This removable half of a standing axle carries three planets inside a wheel. Measure inward from the support's face.
- Support: 70 mm recess, 4 mm deep; six M5 screws on an 86 mm circle (every 60° from 0°). It settles on this part, so it needs a little play.
- Lip seal for an 80 mm shaft: 14 to 22 mm.
- Wheel bearing, 75 mm bore: 22 to 32 mm, pushing outward with up to 2.9 kN.
- Planets, 31.2 mm over the tips, at 21 mm radius (0°, 120°, 240°), with washers from 32 to 58 mm. Their 12 mm pins are held here and at the far end; 2.2 kN each.
- Around them turns a ring gear of 69.7 mm bore.
- At 58 mm the other axle half offers M6 threads at 26.5 mm radius (60°, 180°, 300°). Those screws must be reachable from the support's side.
- 400 pieces a year.

The two axle halves must be joined through a space full of gears. I leave three posts standing between the planets, in one piece with the axle. It is turned from 42CrMo4 and the posts are milled free.

Each post is 14 mm thick and 26 mm long. That leaves 1.6 mm to the planets and 1.3 mm to the ring gear, so there is little room for more. An M6 screw runs through each post and pulls it against the other half.

The posts grow from a 13 mm wall, which grips the three pins in 12 mm holes. Behind it, a 64 mm recess gives room for the screw heads and a key.

Outside, a 74.98 mm seat lets the bearing slide on up to the 80 mm land, which takes the thrust. The land is hardened and ground for the seal. The 95 mm flange is 10 mm thick for the M5 threads, and its 69.85 mm spigot leaves the support 0.15 mm of play.

The model, in FreeCAD:

```python
"""Outer axle. z runs outward from the wheel's middle; the support's face, the brief's datum, is at z = 52."""

import FreeCAD as App
import Part
from FreeCAD import Vector
from math import cos, dist, radians, sin

M5_D = 5
M6_CLEAR = 6.6  # clearance hole
JOURNAL_SLIP = 0.02
LEAD_IN = 0.5
MOUTH = 0.3  # chamfer of tapped and reamed holes


def polar(radius, angle):
    return radius * cos(radians(angle)), radius * sin(radians(angle))


def circle_of(radius, count, start=0):
    return [polar(radius, start + 360 * k / count) for k in range(count)]


TRACTION_PILOT_D = 70  # 80-frame servo face
SUPPORT_IN = 52
AXLE_SCREW_R = 43
AXLE_SCREWS = 6
FAR_PLAY = 0.15
AXLE_SCREW_XY = circle_of(AXLE_SCREW_R, AXLE_SCREWS)
MODULE_2 = 1
SUN_2_TEETH = 12
PLANET_2_TEETH = 30
PLANETS = 3
STAGE_2 = (-5, 19)
WHEEL_BEARING_BORE, WHEEL_BEARING_WIDTH = 75, 10
CAGE_2_BORE = 12
WASHER_2_WIDTH = 1
LIP_SEAL_BORE = 80  # DIN 3760 AS, with a dust lip
HUB_LAND = (-14, 20)
FLANGE_D, PILOT_H = 95, 3
OUTER_FLANGE_START = 42
WALL = (-12, STAGE_2[0] - WASHER_2_WIDTH)  # the inner axle's end wall
OUTER_WALL = (STAGE_2[1] + WASHER_2_WIDTH, 33)
BEARING_OUT = (HUB_LAND[0] - WHEEL_BEARING_WIDTH, HUB_LAND[1] + WHEEL_BEARING_WIDTH)
POST_D = 14
POST_R = 26.5
POST_XY = circle_of(POST_R, PLANETS, 180 / PLANETS)
PIN_2_XY = circle_of(MODULE_2 * (SUN_2_TEETH + PLANET_2_TEETH) / 2, PLANETS)

# (diameter, start, end) of each step
OUTSIDE = [(WHEEL_BEARING_BORE - JOURNAL_SLIP, OUTER_WALL[0], BEARING_OUT[1]),
           (LIP_SEAL_BORE, BEARING_OUT[1], OUTER_FLANGE_START),
           (FLANGE_D, OUTER_FLANGE_START, SUPPORT_IN),
           (TRACTION_PILOT_D - FAR_PLAY, SUPPORT_IN, SUPPORT_IN + PILOT_H)]
INSIDE = [(0, OUTER_WALL[0], OUTER_WALL[1]), (64, OUTER_WALL[1], SUPPORT_IN + PILOT_H)]


def contour(outside, inside, edge):
    """The half section of a turned shape as (radius, z) corners, up the outside and down the bore, with its edges chamfered."""
    sharp = [(d / 2, z) for d, *ends in outside for z in ends] + [(d / 2, z) for d, *ends in inside for z in ends][::-1]
    corners = []
    for before, here, after in zip(sharp[-1:] + sharp, sharp, sharp[1:] + sharp[:1]):
        convex = (here[0] - before[0]) * (after[1] - here[1]) > (here[1] - before[1]) * (after[0] - here[0])
        size = min(edge, 0.3 * dist(before, here), 0.3 * dist(here, after))
        if convex and here[0] > 0 and size > 0.1:
            corners += [tuple(h + (o - h) * size / dist(here, other) for h, o in zip(here, other)) for other in (before, after)]
        else:
            corners.append(here)
    return corners


def half_section(outside, inside, edge):
    points = [Vector(r, 0, z) for r, z in contour(outside, inside, edge)]
    return Part.Face(Part.makePolygon(points + points[:1]))


def cylinders(d, start, end, places):
    return [Part.makeCylinder(d / 2, end - start, Vector(x, y, start)) for x, y in places]


axle = half_section(OUTSIDE, INSIDE, LEAD_IN).revolve(Vector(0, 0, 0), Vector(0, 0, 1), 360)

# Three posts stand between the planets and bear on the inner axle.
axle = axle.fuse(cylinders(POST_D, WALL[1], OUTER_WALL[0], POST_XY)).removeSplitter()
holes = cylinders(M6_CLEAR, WALL[1] - 1, OUTER_WALL[1] + 1, POST_XY)

# Reamed pin holes with a chamfered mouth.
holes += cylinders(CAGE_2_BORE, OUTER_WALL[0] - 1, OUTER_WALL[1] + 1, PIN_2_XY)
holes += [Part.makeCone(CAGE_2_BORE / 2 + MOUTH, CAGE_2_BORE / 2, MOUTH, Vector(x, y, OUTER_WALL[0])) for x, y in PIN_2_XY]

# The six screws that join the reducer to a support.
holes += cylinders(M5_D, OUTER_FLANGE_START - 1, SUPPORT_IN + 1, AXLE_SCREW_XY)

for hole in holes:
    axle = axle.cut(hole)

result = axle.removeSplitter()
Part.show(result)
```
